Driven-side arm of a floor sweeper's roller. Datum: lift axis and the arm's inner face; (rearward, up) in mm, at work.
- (0, 0): keyed hub, 44 mm body, four M6 on 57.
- (185, −70): roller bearing housing, 57 mm spigot, four M5 on 68.
- (5, 106): motor on the inner face, 80 mm square, 70 mm pilot, 3 mm high, four M6 on 90. The belt needs −1 to +1.5 mm of centre distance.
- (270, −20): lifting stud, 10 mm spigot. The actuator stalls at 750 N, 34.5 mm outside the datum face.
- (58.6, 53.6) and (112.3, 1.1): belt guard pillars, 10 mm spigots. The guard, of radius 65 about the roller and 30 about the motor, is open towards the arm and needs a back.
- Turns from −13° to +17°. At −13° a fixed strip lies 39 mm under the roller's axis.
- Grit; 150 a year.

Everything on this arm sits in one plane, so one flat plate can carry it all and keep the belt's centres true. It is laser-cut from 8 mm S235, thick enough to tap M5 and M6 for the bearing housing and the hub.

The outline is the sum of its jobs: a 56 mm wide bar from pivot to roller, a 96 mm wide seat for the motor, a 36 mm wide branch to the stud, and the guard's own outline, so that the plate closes the guard's back, except below the roller. The motor's pilot recess, shaft hole and screw holes are short slots along the belt's line, for tensioning.

Cut right through, a hole for the motor's pilot would reach 5 mm beyond the guard's 30 mm round, and the pilot fills only 3 mm of the plate's 8. That would leave a pocket 5 mm deep under the guard's rim, which lets grit in to the belt. So the pilot sits in a recess, milled 3.5 mm deep from the inner face after the laser cutting. Its floor, 4.5 mm thick, closes the guard's back. The 50 mm hole in the floor, for the motor's shaft, stays at least 3.5 mm inside the guard's round.

Below the roller the plate ends in a flat, 37 mm under the axis and level at −13°. It clears the fixed strip by 2 mm; a full round of 65 would strike it. The guard's back is closed there by a separate 3 mm plate, welded on the arm's outer face round the bearing housing, where it passes outside the strip. It is a piece of its own, and not in this model.

At stall the 750 N pull bends and twists the branch. Beside the guard's round, 34 mm from the stud, that makes about 70 MPa.

The model, in CadQuery:

```python
"""Right roller arm."""

import math
import cadquery as cq

CLEAR = {3: 3.4, 4: 4.5, 5: 5.5, 6: 6.6, 8: 9, 10: 11, 12: 13, 16: 17.5}  # clearance holes by thread


def polar(r, angle, centre=(0, 0)):
    return centre[0] + r * math.cos(math.radians(angle)), centre[1] + r * math.sin(math.radians(angle))


def heading(a, b):
    return math.degrees(math.atan2(b[1] - a[1], b[0] - a[0]))


def ring(pcd, count, start=45, centre=(0, 0)):
    return [polar(pcd / 2, start + k * 360 / count, centre) for k in range(count)]


ROLLER_D = 250
ROLLER, LIFT_PIVOT = (-270, ROLLER_D / 2), (-455, 195)
ROLLER_DROP = -13
ARM_W = 56
ARM_FLAT = 37
ROLLER_MOTOR = (-450, 301)
MOTOR_PCD = 90
PILOT_RECESS, SHAFT_HOLE = 3.5, 50  # depth from the inner face; the hole in the recess's floor, which closes the guard's back
ROLLER_STUD = (-185, 175)
ARM_T = 8
ROLLER_SPIGOT = 57
ROLLER_PCD = 68
HUB_D = 44
HUB_PCD = 57
BELT_WAY = heading(ROLLER, ROLLER_MOTOR)
GUARD_RS = (30, 65)
GUARD_PILLARS = [polar(-run, BELT_WAY, ROLLER_MOTOR) for run in (75, 150)]
SPIGOT = 10


def bar(a, b, ra, rb):
    """Round-ended bar from centre a to centre b, with an end radius at each."""
    way = heading(a, b)
    turn = math.degrees(math.acos((ra - rb) / math.dist(a, b)))
    return (
        cq.Workplane("YZ")
        .moveTo(*polar(ra, way + turn, a))
        .threePointArc(polar(ra, way + 180, a), polar(ra, way - turn, a))
        .lineTo(*polar(rb, way - turn, b))
        .threePointArc(polar(rb, way, b), polar(rb, way + turn, b))
        .close()
        .extrude(ARM_T)
    )


def boss(d, at):
    return cq.Workplane("YZ").pushPoints([at]).circle(d / 2).extrude(ARM_T)


def belt_slots(x, w, at):
    """Slots along the belt, cut from x through the inner face."""
    return (
        cq.Workplane("YZ", origin=(x, 0, 0))
        .pushPoints([polar(0.25, BELT_WAY, p) for p in at])
        .slot2D(2.5 + w, w, BELT_WAY)
        .extrude(ARM_T)
    )


ARM_END = cq.Plane((0, *ROLLER), (0, *polar(1, -ROLLER_DROP)), (1, 0, 0))  # its x is level at the drop


def make_right_roller_arm():
    """Carries the motor, and the stud by which both arms are lifted.

    y is rearward and z up, from the robot's own origin: the lift axis is at y = -455, z = 195.
    x = 0 is the outer face; the inner face, the brief's datum, is x = 8.
    """
    y, z = ROLLER_MOTOR
    small, large = GUARD_RS
    plate = (
        cq.Workplane("YZ")
        .polyline([LIFT_PIVOT, ROLLER, (y + 48, z - 40), (y + 48, z + 48), (y - 48, z + 48), (y - 48, z - 48), polar(38, 180, LIFT_PIVOT)])
        .close()
        .extrude(ARM_T)
        .edges("|X and (>Z or <Y)")
        .fillet(12)
    )
    flat = (
        cq.Workplane(ARM_END)
        .moveTo(0, -(100 + ARM_FLAT) / 2)
        .rect(200, 100 - ARM_FLAT)
        .extrude(ARM_T)
    )
    return (
        plate
        .union(bar(ROLLER, ROLLER_MOTOR, large, small))  # closes the back of the belt guard
        .union(bar(ROLLER, ROLLER_STUD, 18, 18))
        .union(bar(LIFT_PIVOT, ROLLER, ARM_W / 2, ARM_W / 2))
        .union(boss(86, ROLLER))
        .cut(flat)
        .union(boss(76, LIFT_PIVOT))
        .pushPoints([ROLLER]).circle((ROLLER_SPIGOT + 0.2) / 2).cutBlind(ARM_T)
        .pushPoints(ring(ROLLER_PCD, 4, centre=ROLLER)).circle(5 / 2).cutBlind(ARM_T)
        .pushPoints([LIFT_PIVOT]).circle((HUB_D + 0.2) / 2).cutBlind(ARM_T)
        .pushPoints(ring(HUB_PCD, 4, centre=LIFT_PIVOT)).circle(6 / 2).cutBlind(ARM_T)
        .pushPoints([*GUARD_PILLARS, ROLLER_STUD]).circle((SPIGOT + 0.2) / 2).cutBlind(ARM_T)
        # slots, to tension the belt
        .cut(belt_slots(ARM_T - PILOT_RECESS, 70.4, [ROLLER_MOTOR]))
        .cut(belt_slots(0, SHAFT_HOLE, [ROLLER_MOTOR]))
        .cut(belt_slots(0, CLEAR[6], ring(MOTOR_PCD, 4, centre=ROLLER_MOTOR)))
    )


result = make_right_roller_arm()
```
